This is the inboard half of a gear case that also serves as a robot vacuum's right suspension arm. Datum: the pivot axis and the case's inboard face; the joint with the outer half is 8.5 mm outboard.

- Motor on the pivot axis, inboard: can 24.4 x 30.8, boss 6.4, two M2.5 holes 17 apart.
- Gears on 2 mm pins at 12.5, 25 and 37.5 mm along the arm, starting 2.7, 5.05 and 7.4 outboard; largest radius 9.6.
- Wheel axle, 4 mm, at 50, in two bushes 6 x 3. The wheel's hub ends 6.2 inboard, its tyre 1 inboard.
- Chassis saddle: bore 28.3 in a wall from 18.5 to 20.3 inboard.
- Spring hook: 20.5 from the pivot, 108 degrees up from the arm, 7.5 outboard, 5.3 N.
- Lift switch: pressed at full drop, 20.5 from the pivot at 120 degrees, 9 inboard.

Wheel load is 5 N, 15 at worst. Dust and damp.

One ABS moulding holds motor, pins and axle, so their distances come from one tool.

A sleeve 21.5 mm long surrounds the motor, and its outside is the pivot's journal. That puts the motor on the swing axis without a separate trunnion. Two ribs beside it stop 0.3 mm from the chassis wall and take side thrust.

The wheel's middle is 9 mm inboard, so it overhangs. I set one bush at 3 to 6 mm inboard, inside the wheel's hollow, and the other about 10 mm from it. With 15 N on the tyre the inner bush carries 22 N, or 22 / (4 x 3) = 1.8 MPa.

The floor is 2.1 mm thick. Stepped bosses carry the pins at the three gear heights. A 1 mm lip round the joint laps into the outer half against dust, and four screw holes stand round the gear room.

A finger with a 1.6 mm eye takes the spring. A separate nose beside it, 4 mm wide, reaches 12 mm inboard to press the lift switch.

The part in build123d (millimetres):

```python
"""Right inner case."""

from math import copysign, radians, tan
from build123d import *

ADD = Mode.ADD
CUT = Mode.SUBTRACT
LEFT, RIGHT = -1, 1
SIDES = (LEFT, RIGHT)


def both(*places):
    """Each place on the left and on the right."""
    return [(x, side * y) for x, y in places for side in SIDES]


DRAFT, LEAD_IN = 0.6, 0.3
SHUT_OFF = 3.5  # the lean of edges at which the halves of a mould shut on each other
CORNER_R, THIN_CORNER_R = 1, 0.8  # inside corners of the mouldings, about half their wall
PILOT = {2: 1.6, 2.2: 1.8, 2.6: 2.1, 2.9: 2.4}  # mouths of the holes for tapping screws
MODULE = 0.5
PINION_Z = 13
WHEEL_Z = 37
TRAIN_STEP = 2.35
MESH = MODULE * (PINION_Z + WHEEL_Z) / 2
TYRE_Y = 79.5
ARM_L = 4 * MESH
ARM_DROP = 30
AXLE_D = 4
CASE_Y, CASE_W, CASE_R, CASE_FLOOR, CASE_WALL = 96.5, 17, 13.5, 2.1, 2.15
CASE_SCREWS = [(61.5, -7), (25, -13.5), (40, 13.5), (-9, -10)]
WHEEL_PLANE = CASE_FLOOR + 0.6  # the first gear, over the case's inboard face
WHEEL_PINS = (0.8, 1.6, 4.1)  # where each pin begins
MOTOR_D = 24.4
MOTOR_SCREW_R = 8.5
SLEEVE_R = 14
SLEEVE_L = 21.5
BOX_Y0 = 78
FINGER_ANGLE, FINGER_R, FINGER_T = 78, 20.5, 4
LUG_D, LUG_T, LUG_EYE_D = 4.4, 2, 1.6  # the eyes that the spring is hooked into
GEAR_PINS = [(MESH * k, 0) for k in (1, 2, 3)]
AXLE_GEAR_H = WHEEL_PLANE + 3 * TRAIN_STEP
COLLAR_H = AXLE_GEAR_H - 2.7
HUB_L = 10.8
BUSH_D, BUSH_L = 6, 3
BUSHES = (TYRE_Y + HUB_L + 0.2 - CASE_Y, COLLAR_H - 0.1 - BUSH_L)


def outline(points, radius=0):
    """A polygon with rounded corners; a third number gives a corner its own radius."""
    with BuildSketch() as sketch:
        Polygon(*[p[:2] for p in points], align=None)
        for x, y, *own in points:
            if corner := own[0] if own else radius:
                fillet(sketch.vertices().sort_by_distance((x, y, 0))[0], corner)
    return sketch.sketch


def panel(x0, x1, y0, y1, radius=0):
    return outline([(x0, y0), (x1, y0), (x1, y1), (x0, y1)], radius)


def pad(length, width, radius=0, at=(0, 0)):
    return panel(at[0] - length / 2, at[0] + length / 2, at[1] - width / 2, at[1] + width / 2, radius)


def drafted(sketch, z0, z1, angle=DRAFT, radius=0):
    """The sketch drawn from z0 to z1, as a solid of its own; radius rounds its edges at z1."""
    way = (0, 0, 1 if z1 > z0 else -1)
    with BuildPart() as part:
        extrude(Plane.XY.offset(z0) * sketch, abs(z1 - z0), dir=way)
        if angle:
            draft([f for f in part.faces() if abs(f.normal_at().Z) < 0.5], Plane((0, 0, z0), z_dir=way), angle)
        if radius:
            fillet(part.faces().sort_by(Axis((0, 0, 0), way))[-1].edges(), radius)
    return part.part


def prism(sketch, z0, z1, mode=ADD, angle=DRAFT, radius=0):
    add(drafted(sketch, z0, z1, angle, radius), mode=mode)


def inside_corners(part, *heights):
    """The edges in which walls stand on floors or hang from roofs: all of them, or those at these heights."""
    walls = {edge: face for face in part.faces() if abs(face.normal_at().Z) < 0.1 for edge in face.edges()}
    corners = ShapeList()
    for face in part.faces():
        for edge in face.edges():
            point = edge @ 0.5
            if edge in walls and (not heights or any(abs(point.Z - z) < 0.01 for z in heights)):
                up, out = face.normal_at(point), walls[edge].normal_at(point)
                if abs(up.Z) > 0.1 and up.cross(edge % 0.5).dot(out) > 0.1:
                    corners.append(edge)
    return corners


def revolved(points, arc=360, start=0):
    """A profile of (r, z) turned about z, as a solid of its own."""
    with BuildPart() as part:
        revolve(Rot(0, 0, start) * (Plane.XZ * outline(points)), Axis.Z, arc)
    return part.part


def turned(points, mode=ADD, arc=360, start=0):
    add(revolved(points, arc, start), mode=mode)


def post(d, z0, z1, mode=ADD, angle=DRAFT, radius=0):
    turned([(0, z0), (d / 2, z0), (d / 2 - abs(z1 - z0) * tan(radians(angle)), z1, radius), (0, z1)], mode)


def boss(d, z0, z1):
    """A post that is d across at its free end z1."""
    post(d + 2 * abs(z1 - z0) * tan(radians(DRAFT)), z0, z1)


def bore(d, z0, z1, angle=0):
    """A hole from its mouth at z0, with a lead-in."""
    turned([(0, z0), (d / 2 + LEAD_IN, z0), (d / 2, z0 + copysign(LEAD_IN, z1 - z0)), (d / 2 - abs(z1 - z0) * tan(radians(angle)), z1), (0, z1)], CUT)


def pilot(size, z0, z1):
    """The cored hole for a tapping screw."""
    bore(PILOT[size], z0, z1, DRAFT)


def on_side(side, points):
    return [(x, side * y, *rest) for x, y, *rest in points]


def stadium(radius, side=LEFT, screws=0, mode=ADD):
    with BuildSketch() as sketch:
        with Locations((ARM_L / 2, 0)):
            SlotCenterToCenter(ARM_L, 2 * radius)
        if screws:
            with Locations(*on_side(-side, CASE_SCREWS)):
                Circle(screws, mode=mode)
    return sketch.sketch


def gear_room(side):
    """The plan inside a gear case, with round corners beside the screws."""
    with BuildSketch() as sketch:
        add(stadium(CASE_R - CASE_WALL, side, 2.9, CUT))
        fillet([v for v in sketch.vertices() if any(v.distance_to(place) < 3 for place in on_side(-side, CASE_SCREWS))], 1.5 * CORNER_R)
    return sketch.sketch


def finger_place(side):
    """The eye of the spring's finger, with x pointing away from the pivot."""
    return Rot(0, 0, -side * (FINGER_ANGLE + ARM_DROP)) * Pos(FINGER_R, 0)


def under_eye(side):
    """The room under the finger's eye, beside the nose that trips the lift switch."""
    return Rot(0, 0, -side * (90 + ARM_DROP)) * drafted(panel(CASE_R + 1.7, FINGER_R + 4.4, side * FINGER_T / 2, side * 10.4), 0, CASE_W / 2 - LUG_T, SHUT_OFF)


side = RIGHT

seam, root = CASE_W / 2, CASE_R - 1 - FINGER_R
with BuildPart() as case:
    prism(stadium(CASE_R + 0.15, side, 3.35), 0, seam, angle=1)
    prism(stadium(CASE_R - 1.1, side, 3.5, CUT), seam, seam + 1, angle=2)
    with Locations((ARM_L, 0)):
        post(34, 0, 1.5, angle=0)
    with Locations(finger_place(side)):  # its stem stands ahead of the eye, clear of the spring
        prism(outline(on_side(-side, [(root, -1.5), (root + 3, -1.5), (-3.3, 0), (0, 0), (0, 3.5), (root, 3.5)])), 0, seam)
        post(LUG_D, seam - LUG_T, seam, angle=0)
        post(LUG_EYE_D, seam - LUG_T, seam, CUT, 0)
    add(under_eye(side), mode=CUT)
    with Locations(Rot(0, 0, -side * (90 + ARM_DROP))):  # trips the lift switch at full drop
        prism(panel(CASE_R - 0.5, FINGER_R + 1.5, -FINGER_T / 2, FINGER_T / 2, 0.8), 0, -12)
    post(2 * SLEEVE_R + 0.3, 0, -SLEEVE_L)
    prism(pad(2 * SLEEVE_R + 2.6, 2), 0, BOX_Y0 + 0.3 - CASE_Y)  # thrust ribs
    prism(gear_room(side), seam + 1, CASE_FLOOR, CUT, 1, CORNER_R)
    post(MOTOR_D + 0.1 + 2 * SLEEVE_L * tan(radians(DRAFT)), -SLEEVE_L, 0, CUT, radius=THIN_CORNER_R)
    for k, pin in enumerate(GEAR_PINS):
        with Locations(pin):
            boss(4.3, 1, WHEEL_PLANE + k * TRAIN_STEP - 0.1)
            bore(2, WHEEL_PLANE + k * TRAIN_STEP - 0.1, WHEEL_PINS[k])
    with Locations((ARM_L, 0)):
        boss(9, 1, BUSHES[1] + BUSH_L)
        boss(9, 0, BUSHES[0])
        fillet(inside_corners(case, 0, CASE_FLOOR).filter_by(lambda edge: edge.distance_to((ARM_L, 0)) < 6), CORNER_R)
        bore(BUSH_D - 0.05, BUSHES[0], BUSHES[0] + BUSH_L)
        bore(BUSH_D - 0.05, BUSHES[1] + BUSH_L, BUSHES[1])
        post(AXLE_D + 1, BUSHES[1], BUSHES[0], CUT, 1)
    bore(6.5, 0, CASE_FLOOR)
    with Locations(*both((0, MOTOR_SCREW_R))):
        post(2.7, 0, CASE_FLOOR, CUT, 0)
        post(5.3, CASE_FLOOR, CASE_FLOOR + CORNER_R, CUT, 0)  # flat seats for the heads
    with Locations(*on_side(-side, CASE_SCREWS)):
        pilot(2.2, seam, 1)

result = case.part
```
